Landing gear for a 135 g toy quadcopter: one piece for the left side and one for the right, 120,000 a year.

All positions are from the craft's centre on the body's seam, z toward the ground.

- The body offers two pockets per side, on the diagonals at 45 degrees. Each is a slot with its floor at z = 13.8, 6 mm wide, its end centres 41.5 and 48.5 mm from the craft's centre.
- At 41.5 the floor has a 1.1 mm pilot hole for a 1.4 x 5 mm screw. At 48.5 it has an open well 2.9 mm across, empty for at least 8 mm.
- A camera may hang under the belly from z = 20.6 and needs 18 mm of room above the ground.
- The carton allows nothing beyond z = 51.
- Falls of 1 m onto a wooden floor happen, and owners change this piece themselves with a small screwdriver.

The camera wants the ground at z = 38.6 or beyond, and the carton ends at 51. I put the underside of the bar at 42, which gives 21.4 mm of room.

Falls of 1 m call for a plastic that yields without cracking, so I mould the skid in polypropylene. Two legs and a bar form one swept piece with an oval section, 5 x 2.8 mm. The legs splay by 10 degrees and run into the bar through round bends, with no sharp corner there to start a crack. The bar is slightly wavy and lies about 46 mm out from the centre line, which gives the pair a broad stance.

Each foot is 2 mm thick and takes one screw, which bites 3 mm into the body. A peg of 2.7 mm enters the empty well, so the foot cannot turn about its screw. An owner undoes two screws to change a skid. The fall itself is still to be tested.

The model, in build123d:

```python
"""Skid."""

import math
from functools import cache
from build123d import *

CLEAR = 1.6
WELL = 2.9
LEAD_IN = 0.3
FOOT_X, FOOT_Z, FOOT_T, FOOT_W, FOOT_SCREW, FOOT_PEG = 48.5, 13.8, 2, 4.8, 41.5, 2
SKID_W, SKID_T, SKID_Z, SKID_SPLAY, SKID_HEADING, SKID_KNEE_R, SKID_TURN_R = 5, 2.8, 40.6, 10, 78, 5.5, 4.5
SKID_WAVE = [(25, 48.1), (18.5, 46.7), (12.5, 45.2), (6, 45.7), (0, 46.2)]


def polar(r, angle, x=0):
    return (x + r * math.cos(math.radians(angle)), r * math.sin(math.radians(angle)))


def pin(at, d, z0, z1):
    return Solid.make_cylinder(d / 2, abs(z1 - z0), Plane((*at, min(z0, z1))))


FOOT = polar(FOOT_X, 45)
LEG_PLANE = Plane((*FOOT, 0), x_dir=(*polar(1, SKID_HEADING), 0), z_dir=(*polar(1, SKID_HEADING - 90), 0))


def leg_line():
    """Centre line of a skid's leg in its plane: foot, start, middle and end of the knee."""
    knee_z = SKID_Z - SKID_KNEE_R * (1 - math.sin(math.radians(SKID_SPLAY)))
    splay = math.tan(math.radians(SKID_SPLAY))
    centre = Vector((knee_z - FOOT_Z) * splay + SKID_KNEE_R * math.cos(math.radians(SKID_SPLAY)), SKID_Z - SKID_KNEE_R)
    return [Vector(-splay, FOOT_Z - 1), *(centre + Vector(polar(SKID_KNEE_R, a)) for a in (180 - SKID_SPLAY, 130, 90))]


@cache
def make_skid():
    foot, *knee = (LEG_PLANE.from_local_coords(p) for p in leg_line())
    turn = knee[-1] + Vector(polar(SKID_TURN_R, SKID_HEADING + 90))
    corner = [turn + Vector(polar(SKID_TURN_R, a)) for a in (SKID_HEADING - 90, 40, 90)]
    screw, across = polar(FOOT_SCREW, 45), LEG_PLANE.z_dir * (FOOT_W / 2)
    with BuildPart() as skid:
        with BuildLine() as path:
            Line(foot, knee[0])
            ThreePointArc(*knee)
            ThreePointArc(*corner)
            Spline(corner[-1], *((*p, SKID_Z) for p in SKID_WAVE), tangents=[(-1, 0, 0), (-1, 0, 0)])
        with BuildSketch(Plane(foot, x_dir=LEG_PLANE.z_dir, z_dir=knee[0] - foot)):
            Ellipse(SKID_W / 2, SKID_T / 2)
        sweep(path=path.wire())
        split(bisect_by=Plane.XY.offset(FOOT_Z))
        # foot, with a peg that enters the screw well under it
        with BuildSketch(Plane.XY.offset(FOOT_Z)):
            with Locations(screw):
                Circle(FOOT_W / 2 + 0.1)
            Polygon(Vector(screw) + Vector(polar(FOOT_W / 2, -45)), Vector(FOOT) + across * 0.9, Vector(FOOT) - across * 0.9, Vector(screw) + Vector(polar(FOOT_W / 2, 135)), align=None)
            with Locations(screw):
                Circle(CLEAR / 2, mode=Mode.SUBTRACT)
        extrude(amount=FOOT_T)
        add(pin(FOOT, WELL - 0.2, FOOT_Z - FOOT_PEG, FOOT_Z))
        chamfer(skid.faces().sort_by(Axis.Z)[0].edges(), LEAD_IN)
        mirror(about=Plane.YZ)
    return skid.part


result = make_skid()
```
